The planetary stage of a small wheel drive has a sun of 18 teeth and a fixed ring of 72, both module 0.6 with a 20° pressure angle. Three planets run between them, 13.5 mm from the axis. Design the planet.

It turns on a drawn cup needle bearing, 10 mm outside and 9 mm long, which must stay fixed in the planet. A shim lies at one end and a steel thrust plate at the other, 10.5 mm apart. The sun's teeth are 12 mm wide and cover that space.

At peak the sun takes 5.1 N m. The load is not shared evenly, so allow 1.7 times the fair share on one planet. Speed on the pin is 400 rpm, in grease, in both directions. The yearly need is 900.

Between 18 and 72 teeth, a planet that meshes with both has (72 − 18)/2 = 27. That makes it 17.4 mm over the tips.

Peak force at each mesh is 5.1/0.0054/3 = 315 N, or 535 N on the worst planet. At 10 mm wide, the tooth root sees roughly 535/(10 × 0.6 × 0.35) = 255 MPa, reversing as the tooth meets sun and ring in turn. Case-hardened 16MnCr5 suits that: hard flanks over a tough core. The 10 mm width leaves 0.5 mm of end play.

The blank is turned, hobbed and case-hardened. Only then is the bore ground to 9.99 mm, so that hardening cannot spoil the press fit that holds the 10 mm needle cup. Between bore and tooth roots about 2.4 mm of wall remain. The teeth are cut 0.04 mm thin for backlash, and 0.3 mm chamfers break the ends.

The part in FreeCAD (millimetres):

```python
"""Planet."""

import math
import FreeCAD as App
import Part
from FreeCAD import Vector

BREAK = 0.3  # edge chamfer
TIGHT = 0.01  # off a ground bore that grips a bearing seat or a needle cup (N6)
NEEDLE_BEARING_OD = 10  # outside diameter, once pressed in
MODULE, PRESSURE_ANGLE, BACKLASH = 0.6, 20, 0.04
PLANET_TEETH = 27
PLANET_W = 10


def polar(radius, angle):
    return Vector(radius * math.cos(math.radians(angle)), radius * math.sin(math.radians(angle)), 0)


def tip_d(teeth, shift=0):
    return MODULE * (teeth + 2 + 2 * shift)


def gear_flank(teeth, shift=0, internal=False):
    """Root, if it lies inside the base circle, and three points of the involute of a flank, the last at its tip, as (radius, half angle); for a ring, of the gap between two teeth."""
    alpha, pitch_r = math.radians(PRESSURE_ANGLE), MODULE * teeth / 2
    base_r = pitch_r * math.cos(alpha)
    root_r, tip_r = (pitch_r + MODULE * (k + shift) for k in ((-1, 1.25) if internal else (-1.25, 1)))
    thickness = MODULE * (math.pi / 2 + 2 * shift * math.tan(alpha)) + (BACKLASH if internal else -BACKLASH)
    involute = lambda a: math.tan(a) - a
    half = lambda r: math.degrees(thickness / (2 * pitch_r) + involute(alpha) - involute(math.acos(min(base_r / r, 1))))
    start = max(root_r, base_r)
    return [(r, half(r)) for r in ([root_r] if root_r < base_r else []) + [start, (start + tip_r) / 2, tip_r]]


def gear_outline(teeth, shift=0, internal=False):
    """Involute teeth, the first on +X."""
    flank, edges = gear_flank(teeth, shift, internal), []
    (root_r, root_half), (tip_r, tip_half), step = flank[0], flank[-1], 360 / teeth
    for k in range(teeth):
        rise, fall = ([polar(r, k * step + side * half) for r, half in flank] for side in (-1, 1))
        if len(flank) > 3:
            edges.append(Part.LineSegment(rise[0], rise[1]).toShape())
        edges.append(Part.Arc(*rise[-3:]).toShape())
        edges.append(Part.Arc(*(polar(tip_r, k * step + side * tip_half) for side in (-1, 0, 1))).toShape())
        edges.append(Part.Arc(*fall[-3:][::-1]).toShape())
        if len(flank) > 3:
            edges.append(Part.LineSegment(fall[1], fall[0]).toShape())
        edges.append(Part.Arc(*(polar(root_r, k * step + angle) for angle in (root_half, step / 2, step - root_half))).toShape())
    return Part.Face(Part.Wire(edges))


# The blank is drawn on -X, so that its seam falls in a tooth gap; its outer chamfers run on past the tips
tip_r = tip_d(PLANET_TEETH) / 2
bore_r = (NEEDLE_BEARING_OD - TIGHT) / 2
over = 1
section = [
    (tip_r - BREAK, 0),
    (bore_r + BREAK, 0),
    (bore_r, BREAK),
    (bore_r, PLANET_W - BREAK),
    (bore_r + BREAK, PLANET_W),
    (tip_r - BREAK, PLANET_W),
    (tip_r + over, PLANET_W - BREAK - over),
    (tip_r + over, BREAK + over),
]
profile = Part.Face(Part.makePolygon([Vector(-r, 0, z) for r, z in section + section[:1]]))
blank = profile.revolve(Vector(0, 0, 0), Vector(0, 0, 1), 360)

teeth = gear_outline(PLANET_TEETH).extrude(Vector(0, 0, PLANET_W))
planet = teeth.common(blank)

result = planet
Part.show(result)
```
